Each of three drive screws in a laboratory gantry runs in a pair of 696 ball bearings, 15 mm outside, sunk flush in a housing, and something must keep the pair from sliding out while the inner rings, 8.9 mm across, and an 8 mm screw shoulder turn freely. The housing has two M3 threads, 12 mm either side of the screw's axis, in a face that is at least 34 × 26 mm. In normal running the worst thrust is 95 N towards the open side. With three per machine, 600 are needed a year.

Only the outer ring may be touched. Its face runs from 12.4 to 15 mm diameter, so a 13 mm opening bears on a land 1 mm wide all round and stays well clear of the turning parts.

The shape is a 19 mm disc with two ears, 31.5 mm long overall and 7.5 mm wide at the ears. It fits the smallest housing face with its long side along the 34 mm.

Each screw takes half of 95 N. With a lever of 5 mm, from screw to ring, the ear, 4.1 mm wide beside its hole, bends at no more than 47.5 × 5 / (4.1 × 2² / 6) = 87 MPa. Stainless 304 yields above 200 MPa, so 2 mm sheet is ample and needs no coating that would add thickness.

One flat outline with two 3.4 mm holes suits laser cutting. Tumbling then takes off the burrs that would tilt the bearing.

The part in CadQuery (millimetres):

```python
"""Bearing retainer."""

import cadquery as cq

CLEAR = {3: 3.4, 4: 4.5, 5: 5.5, 6: 6.6}
SHOULDER_D = 13
RETAINER_T, RETAINER_SCREW = 2, 12


def both(half):
    return -half, half


retainer = (
    cq.Workplane("XY")
    .circle(9.5)
    .extrude(RETAINER_T)
    .union(
        cq.Workplane("XY")
        .slot2D(2 * RETAINER_SCREW + 7.5, 7.5)
        .extrude(RETAINER_T)
    )
    .cut(cq.Workplane("XY").circle(SHOULDER_D / 2).extrude(RETAINER_T))
    .cut(
        cq.Workplane("XY")
        .pushPoints([(x, 0) for x in both(RETAINER_SCREW)])
        .circle(CLEAR[3] / 2)
        .extrude(RETAINER_T)
    )
)

result = retainer
```
